Inside a robot's elbow, a toothed belt drives the hollow shaft that turns the forearm's reducer. Design the driven pulley; 300 a year. Distances are from the rear face of the shaft's bearing.

- Belt: HTD 5M, 9 mm wide, its middle at 24.75 mm; the motor's pulley has 24 teeth and flanges on both sides, and the reduction is 4:3
- Shaft: Ø25, ending at 23 mm, with a 4 × 4 × 12 key centred at 10 mm that stands 2.5 mm out of the shaft, and a flat opposite
- Shaft bearing: 25 × 37 × 7; only its inner ring may be touched
- A second bearing, 20 × 32 × 7, sits in the pulley's rear end and steadies a tube that passes through the shaft
- Load: 2.5 N m at peak, up to 2250 rpm, warm from the motor

A 4:3 reduction from 24 teeth needs 32. At 25.5 mm pitch radius the peak belt pull is 2.5 / 0.0255 = 98 N, so aluminium is strong enough and adds little inertia.

The toothed part is 11.5 mm wide. It has a flange on one side only, as the motor's pulley guides the belt on both. A Ø28 step, 1 mm high, touches the bearing's inner ring and keeps the Ø38 hub off the outer one.

The key carries the torque, and an M5 set screw opposite it holds the pulley along the shaft. The rear bearing sits in a Ø32.02 seat with retaining compound, since warm aluminium would let go of a press fit.

Bore and rim are turned in one chucking so that the belt runs true. The grooves are then milled and the keyway broached.

The part in build123d (millimetres):

```python
"""J4 pulley."""

import math
from build123d import *

LEAD_IN = 0.5
BONDED = 0.02  # room in the diameter of a seat that centres an outer ring, which retaining compound then holds
B6804 = (20, 32, 7)
B6805 = (25, 37, 7)
SMALL_KEY = 4
SHALLOW_SEAT = 1.5
SHAFT_D = 28
BELT_PITCH = 5
BELT_LAND = 0.57
SMALL_TEETH, LARGE_TEETH, GROOVE_W, GROOVE_DEPTH = 24, 32, 3.3, 2.2
TEETH_START = 19
TEETH_W = 11.5
PULLEY_RIM = 2
SET_SCREW_Z, J4_PULLEY_HUB = 10, 38


def front(x, y=0, z=0):
    return Plane((x, y, z), (0, 1, 0), (1, 0, 0))


def corners_of(width, height):
    return [(a * width / 2, b * height / 2) for a, b in ((1, 1), (-1, 1), (-1, -1), (1, -1))]


def on(plane, points=((0, 0),)):
    return [plane.location * Pos(x, y) for x, y in points]


def pitch_radius(teeth):
    return teeth * BELT_PITCH / (2 * math.pi)


PULLEY_END = TEETH_START + TEETH_W
C = LEAD_IN
SMALL_D, LARGE_D = (round(2 * (pitch_radius(teeth) - BELT_LAND), 2) for teeth in (SMALL_TEETH, LARGE_TEETH))
RIM_Z = TEETH_START - PULLEY_RIM
J4_PULLEY = [(B6805[0] + 0.02, 0, 0.3), (SHAFT_D, 0), (SHAFT_D, 1), (J4_PULLEY_HUB, 1, C), (J4_PULLEY_HUB, RIM_Z), (LARGE_D + 5, RIM_Z, 0.3), (LARGE_D + 5, TEETH_START, 0.3), (LARGE_D, TEETH_START),
             (LARGE_D, PULLEY_END), (B6804[1] + BONDED, PULLEY_END, C), (B6804[1] + BONDED, PULLEY_END - B6804[2]), (B6805[0] + 0.02, PULLEY_END - B6804[2])]
KEY_DEPTH, KEYWAY = 0.6, 0.47  # usual shares of the key's height: the seat in the shaft, the way in the hub; this shaft's seat is shallower, so the way is deeper
DEEP_KEYWAY = KEYWAY + KEY_DEPTH - SHALLOW_SEAT / SMALL_KEY


def half_section(rows):
    """Radius and height of each corner, with the chamfers drawn."""
    points = []
    for k, row in enumerate(rows):
        here = Vector(row[0] / 2, row[1])
        for other in (rows[k - 1], rows[(k + 1) % len(rows)]) if len(row) > 2 else (None,):
            point = here + (Vector(other[0] / 2, other[1]) - here).normalized() * row[2] if other else here
            points.append((point.X, point.Y))
    return points


def revolved(rows):
    with BuildPart() as body:
        with BuildSketch(Plane.XZ):
            Polygon(*half_section(rows), align=None)
        revolve(axis=Axis.Z)
    return body.part


def rod(d, low, high, tip=None):
    return revolved([(0, low), (d, low), (d if tip is None else tip, high), (0, high)])


def plain(d, depth, above=1):
    return rod(d, -depth, above)


def put(places, shape, mode=Mode.ADD):
    with Locations(*(on(places) if isinstance(places, Plane) else places)):
        add(shape, mode=mode)


def cut(places, shape):
    put(places, shape, Mode.SUBTRACT)


def rounded(points, radius):
    with BuildSketch() as shape:
        Polygon(*points, align=None)
        if radius:
            fillet(shape.vertices(), radius)
    return Face(shape.sketch.face().outer_wire()) if shape.sketch.face().normal_at().Z > 0 else -shape.sketch.face()


def oblong(width, height, radius, x=0, y=0):
    return rounded([(x + a, y + b) for a, b in corners_of(width, height)], radius)


def prism(outline, low, high, taper=0):
    """The outline, drawn at height low and narrowing toward high by the draft."""
    with BuildPart() as body:
        extrude(Pos(0, 0, low) * outline, amount=abs(high - low), dir=(0, 0, math.copysign(1, high - low)), taper=taper if high > low else 0)
    if high < low and taper:
        return prism(outline, -low, -high, taper).mirror(Plane.XY)
    return body.part


def stadium(length, radius, x=0):
    with BuildSketch() as shape:
        with Locations((x, 0)):
            SlotCenterToCenter(length, 2 * radius)
    return shape.sketch.face()


def around(count, start=0):
    return [Rot(0, 0, start + 360 * k / count) for k in range(count)]


def keyway(bore, key, low, high, share=KEYWAY):
    return prism(oblong(bore / 2 + share * key, key, 0, (bore / 2 + share * key) / 2), low, high)


def grooves(d, teeth, start):
    cut(around(teeth), prism(stadium(4, GROOVE_W / 2, d / 2 - GROOVE_DEPTH + GROOVE_W / 2 + 2), start, start + TEETH_W + 1))


def radial(radius, z, angle=0):
    return Rot(0, 0, angle) * front(radius, 0, z).location


with BuildPart() as pulley:
    add(revolved(J4_PULLEY))
    grooves(LARGE_D, LARGE_TEETH, TEETH_START)
    add(keyway(B6805[0], SMALL_KEY, -1, PULLEY_END, DEEP_KEYWAY), mode=Mode.SUBTRACT)
    cut([radial(J4_PULLEY_HUB / 2, SET_SCREW_Z, 180)], plain(5, 8))

result = pulley.part
```
